Under each end of a wide key, something has to guide a sliding insert and hold down a wire that turns. Forty go into each keyboard, 20,000 a year.

It mounts from above on a plate 1.2 mm thick, through two holes of 5 x 2 mm whose near edges are 8.38 mm apart fore and aft. Between them stands the insert, 2 mm thick: a base 7.2 mm wide and 2.5 mm high, below a neck 5.2 mm wide. It is already in place when your part goes on. It rises 3.5 mm from the plate, and must stay captive when a cap is pulled off it with about 15 N. Fore-and-aft play at the neck should be about 0.4 mm.

The wire, 1.4 mm thick, lies on the plate 8.4 mm in front of the insert's middle. It needs to turn freely with hardly any lift. Pressed caps come down to 8.8 mm over the insert and 3.3 mm over the wire. A circuit board lies 3.8 mm beneath the plate.

Acetal slides well and springs back, so one moulding can be guide, bearing and snap. A collar from 6.3 to 8.3 mm above the plate has a 5.6 x 2.8 mm opening. The neck runs in it, and the wider base stops under it, 0.3 mm beyond its normal stroke.

Two legs, 1.2 mm thick, straddle the insert. Their barbs stand 7.4 mm apart, so they pass the 7.2 mm base, then spread and snap 0.45 mm under the plate. The legs are 8.3 mm apart over 8.38 mm of metal, and this pinch stops rattle. They end 2 mm below the plate, clear of the board.

A nose in front covers the wire with a groove 1.6 mm wide and 1.5 mm high, closed below by the plate. It is 2.4 mm tall, under the cap's 3.3 mm.

Barbs and groove lie in one flat profile, so the clip is moulded on its side and only the collar needs a slide.

The part in CadQuery (millimetres):

```python
"""Wire clip. A collar that guides the insert, on two legs that spread and snap under the plate; its nose holds the wire down.

Drawn on its side: the origin is the insert's middle on top of the plate, -X is the front, Y is up and Z runs along the key.
PIVOT_Y and LEG_Y are fore-and-aft places, so they are measured along X here; COLLAR_Z is a height, measured along Y.
"""

import cadquery as cq

PLATE_T = 1.2
TRAVEL = 3.5
LEAD_IN = 0.3
WIRE_D = 1.4
GROOVE_PLAY = 0.2  # fore and aft in the clip, a moulded running fit
NOSE_PLAY = 0.1
GROOVE_W = WIRE_D + GROOVE_PLAY
GROOVE_H = WIRE_D + NOSE_PLAY
PIVOT_Y = -8.4
INSERT_T = 2
NECK_W = 5.2
BASE_W = 7.2
BASE_H = 2.5
NECK_PLAY, END_PLAY = 0.4, 0.8  # in the collar: fore and aft against slewing, and along the key for its shrinkage
GUIDE = (NECK_W + NECK_PLAY, INSERT_T + END_PLAY)
OVERTRAVEL = 0.3  # an insert's base meets the collar only when the cap is pulled off
COLLAR_Z, COLLAR_H, COLLAR_WALL = BASE_H + TRAVEL + OVERTRAVEL, 2, 1
CLIP_T, CLIP_WALL, CLIP_EAR = GUIDE[1] + 2 * COLLAR_WALL, 0.9, 1.6
LEG_T = 1.2
LEG_PLAY = 0.1
BARB = 0.45
BARB_H = 2
LEG_Y = BASE_W / 2 + LEG_PLAY + BARB  # the legs' inner faces; their barbs pass the insert's base

outer, tip, nose = LEG_Y + LEG_T, -PLATE_T - BARB_H, PIVOT_Y - GROOVE_W / 2 - CLIP_WALL
side = cq.Workplane("XY", origin=(0, 0, -CLIP_T / 2))

arm = side.moveTo(nose, 0).rect(-nose - outer, GROOVE_H + CLIP_WALL, centered=False).extrude(CLIP_T)
groove = side.center(PIVOT_Y, 0).slot2D(2 * GROOVE_H, GROOVE_W, 90).extrude(CLIP_T)
lead_in = side.center(PIVOT_Y, 0).polygon(4, GROOVE_W + 2 * LEAD_IN).extrude(CLIP_T)  # the groove's lead-in
guide = cq.Workplane("XZ", origin=(0, COLLAR_Z, 0)).rect(*GUIDE).extrude(-COLLAR_H)

clip = (
    side.polyline([
        (0, COLLAR_Z), (LEG_Y, COLLAR_Z), (LEG_Y, -PLATE_T), (LEG_Y - BARB, -PLATE_T),
        (LEG_Y - BARB, -PLATE_T - LEAD_IN), (LEG_Y + LEAD_IN, tip), (outer, tip), (outer, 0),
        (outer + CLIP_EAR, 0), (outer + CLIP_EAR, CLIP_WALL), (outer, CLIP_WALL),
        (outer, COLLAR_Z + COLLAR_H), (0, COLLAR_Z + COLLAR_H),
    ])
    .close()
    .extrude(CLIP_T)
    .mirror("YZ", union=True)
    .union(arm)
    .cut(groove)
    .cut(lead_in)
    .edges("|Z")
    .filter(lambda e: e.Center().y > GROOVE_W)
    .fillet(LEAD_IN)
    .cut(guide)
)

result = clip
```
